The piston of a 20 mm air cylinder is built from two pieces on a rod. This is the piece on the rod side. Its front face is the datum, and depths run away from the rod.

- Rod: a shoulder of 9.6 mm contact diameter presses on the front face; a 6.46 mm spigot runs through.
- The other piece's flat hub, 15.95 mm across, meets this one at 7.1 mm. A nut clamps the two with about 2.5 kN.
- A brittle magnet ring, 19 x 12 x 2 mm, lies next to that hub and must not feel the clamping force.
- Lip seal: 20 mm outside, 14 mm inside, 2.6 mm high, facing the rod side.
- An O-ring, 6.5 x 1 mm, on the spigot seals the joint.
- Only the seal may touch the barrel.
- A rubber stop strikes the front face between 14.4 and 18 mm diameter with up to 1.3 kN.
- 2,000 a year.

The piece is turned from 6061-T6, light and strong enough for the blow. At 19.6 mm diameter it stays 0.2 mm off the barrel.

The front land has to carry the rubber stop over the seal groove. At 1.4 mm thick its root has a section modulus of π x 14 x 1.4² / 6 = 14.4 mm³. A load of 1.3 kN at 1.1 mm gives about 100 MPa, well under yield, though fatigue is worth a test.

The groove is 2.8 mm wide on a 14 mm floor, with a 0.8 mm land behind it. An 11.8 mm hub then stands 2.1 mm high. It carries the clamping force past the 2 mm magnet, which keeps 0.1 mm of end play.

A 1.4 mm countersink in the hub's end presses the O-ring against spigot and hub face. The ring of metal left round it is about 31 mm², so 2.5 kN loads it to about 81 MPa.

The part in build123d (millimetres):

```python
"""Front piston half."""

from build123d import *

BORE = 20  # H8 and Ra 0.4 when anodised
LEAD = 0.3  # lead-in of bores and spigots
END_PLAY = 0.1  # the magnet lies free of the nut's force
PISTON_D = 19.6  # only the seal touches the bore
PISTON_HOLE = 6.5  # H7
PISTON_LAND = 1.4  # takes the buffer's blow
HEEL_LAND = 0.8  # behind the seal
PISTON_GROOVE_D = 14
PISTON_GROOVE_W = 2.8
HALF_H = PISTON_LAND + PISTON_GROOVE_W + HEEL_LAND
MAGNET_BORE = 12
MAGNET_H = 2
MAGNET_PLAY = 0.2
FRONT_HUB_D = MAGNET_BORE - MAGNET_PLAY
FRONT_HALF_H = HALF_H + MAGNET_H + END_PLAY
ROD_GLAND = 1.4  # a countersink that presses the ring on the spigot and on both halves
ON_BASE = (Align.CENTER, Align.CENTER, Align.MIN)


def rims(builder, *circles):
    """The round edges of a piece that have one of these (diameter, z)."""
    return [edge for edge in builder.edges().filter_by(GeomType.CIRCLE)
            if any(abs(2 * edge.radius - d) < 1e-3 and abs(edge.arc_center.Z - z) < 1e-3 for d, z in circles)]


def annulus(outer, inner, z=0):
    """A ring-shaped sketch at height z."""
    with BuildSketch(Plane.XY.offset(z)) as ring:
        Circle(outer / 2)
        Circle(inner / 2, mode=Mode.SUBTRACT)
    return ring.sketch


def piston_blank(hub_d, height):
    """A piston half: z = 0 is the face toward its chamber, then the seal groove and the hub."""
    with BuildPart() as half:
        Cylinder(PISTON_D / 2, HALF_H, align=ON_BASE)
        Cylinder(hub_d / 2, height, align=ON_BASE)
        extrude(annulus(BORE, PISTON_GROOVE_D, PISTON_LAND), PISTON_GROOVE_W, mode=Mode.SUBTRACT)
        Hole(PISTON_HOLE / 2)
        chamfer(rims(half, (PISTON_D, 0), (hub_d, height), (PISTON_HOLE, 0)), LEAD)
    return half.part


with BuildPart() as half:
    add(piston_blank(FRONT_HUB_D, FRONT_HALF_H))
    chamfer(rims(half, (PISTON_HOLE, FRONT_HALF_H)), ROD_GLAND)

result = half.part
```
